Background: a flooded electric thruster drives a small boat. This part surrounds its propeller, smooths the flow behind the hub, and carries the whole thruster.

Datum: the propeller's axis, with z running aft from the front face of the motor base.

- Propeller: 76 mm across, with its blades from z 24 to 38 mm. Its hub is 42 mm across, from z 16 to 44 mm. Two M3 button heads stand 1.65 mm behind the hub, within 13 mm of the axis.
- Motor base: four arms at 45° to the vertical. Each ends in a foot 8 mm wide, out to 44.5 mm radius, from z 9.5 to 21 mm, with a pilot for a 2.9 mm tapping screw at z 15 mm. The base must slide out forward.
- Bracket above: a flat face 51 mm from the axis, with four M3 screws on a 19 mm square centred at z 33.5 mm.
- Thrust: 40 N, ahead and astern.
- Fresh and salt water, sand, weed. Two a year.

A close ring helps a small propeller, so the bore is 78 mm and leaves 1 mm at the blade tips. The ring is a foil section 47 mm long with a rounded lip, 97 mm across at its front.

Behind the hub a hollow tail cone starts at z 45.5 mm, 1.5 mm clear of the turning hub, and closes the flow by z 90 mm. Its hollow, 37 mm across at the front, leaves room for the hub's screw heads. Four vanes, 8 x 2.6 mm, hold it. Cone, vanes and pockets in one piece suit sintered PA12, which needs no supports, and two a year would never pay for a mould.

The base's feet sit in pockets 8.5 mm wide that are open at the front, so the base slides out forward. Its screws sink into the ring from outside.

On top stands a 30 x 39 mm pad with four M3 heat-set inserts. Thrust 51 mm below the pad's face pulls two of them at a time, each with about 40 x 51 / 19 / 2 = 54 N.

The part in build123d (millimetres):

```python
"""Duct. z runs aft along the propeller's axis, and y points up to the bracket. UP, FORE and RIGHT only name the z, y and x axes here."""

from build123d import *

PORT, STARBOARD = SIDES = (-1, 1)
UP = (0, 0, 1)
FORE = (0, 1, 0)
RIGHT = (1, 0, 0)
KEEL_Z = 118
THRUSTER_Z = 57
HUB_R = 21
HUB_WALL = 2.5
DUCT_BORE, DUCT_R, DUCT, TAIL = 39, 48.5, (8, 55), (45.5, 90)
ARM_FOOT_R, ARM_FOOT_W, ARM_FOOT, ARM_SCREW_Z, ARM_SEAT_R = 44.5, 8, (9.5, 21), 15, 46.5
ARMS = range(45, 360, 90)  # slanted, so that a driver reaches all four screws under the keel
PAD_PITCH, PAD_Z = 19, 33.5  # four M3 inserts on 19 mm centres
BRACKET_T = 10
PAD_R = KEEL_Z - BRACKET_T - THRUSTER_Z


def facing(point, way, across=None):
    """The place of a part whose own z points along way."""
    return Location(Plane(point, x_dir=across or (FORE if way[0] else RIGHT), z_dir=way))


PAD_SCREWS = [(i * PAD_PITCH / 2, PAD_Z + j * PAD_PITCH / 2) for i in SIDES for j in SIDES]

front, back = DUCT
with BuildPart() as duct:
    with BuildSketch(Plane.XZ):  # foil section
        with BuildLine():
            Bezier((DUCT_BORE, 19), (DUCT_BORE, 13), (42.5, front), (45.5, front))
            RadiusArc((45.5, front), (DUCT_R, front + 3), -3)
            Line((DUCT_R, front + 3), (DUCT_R, 20))
            Bezier((DUCT_R, 20), (DUCT_R, 25), (46.5, 25), (46.5, 30))
            Line((46.5, 30), (46, back - 1.5))
            RadiusArc((46, back - 1.5), (44.5, back), -1.5)
            Bezier((44.5, back), (42, back), (DUCT_BORE, 48), (DUCT_BORE, 42))
            Line((DUCT_BORE, 42), (DUCT_BORE, 19))
        make_face()
        with BuildLine():  # hollow tail cone
            Bezier((HUB_R, TAIL[0]), (HUB_R, 66), (9, TAIL[1]), (0, TAIL[1]))
            Line((0, TAIL[1]), (0, TAIL[1] - 4))
            Bezier((0, TAIL[1] - 4), (7, TAIL[1] - 4), (HUB_R - HUB_WALL, 65), (HUB_R - HUB_WALL, TAIL[0]))
            Line((HUB_R - HUB_WALL, TAIL[0]), (HUB_R, TAIL[0]))
        make_face()
    revolve(axis=Axis.Z)
    for angle in range(0, 360, 90):  # vanes
        with BuildSketch(Plane((0, 0, TAIL[0] + 4.5), UP, RIGHT).rotated((0, 0, angle)).offset(HUB_R - 2)):
            SlotOverall(8, 2.6)
        extrude(amount=25)
    with BuildSketch(Plane((0, PAD_R, PAD_Z - 4), RIGHT, FORE)):  # mounting pad
        RectangleRounded(30, 39, 6)
    extrude(amount=-8.5)
    with Locations(*[facing((x, PAD_R, z), FORE) for x, z in PAD_SCREWS]):
        Hole(2, 7.5)  # M3 heat-set inserts
    with PolarLocations(0, 4, ARMS[0]):
        with Locations((DUCT_BORE - 2, 0, 0)):  # pockets of the arms
            Box(ARM_FOOT_R + 0.1 - DUCT_BORE + 2, ARM_FOOT_W + 0.5, ARM_FOOT[1], align=(Align.MIN, Align.CENTER, Align.MIN), mode=Mode.SUBTRACT)
        with Locations(facing((PAD_R + 1, 0, ARM_SCREW_Z), RIGHT)):
            CounterBoreHole(1.6, 3.1, PAD_R + 1 - ARM_SEAT_R, 10)

result = duct.part
```
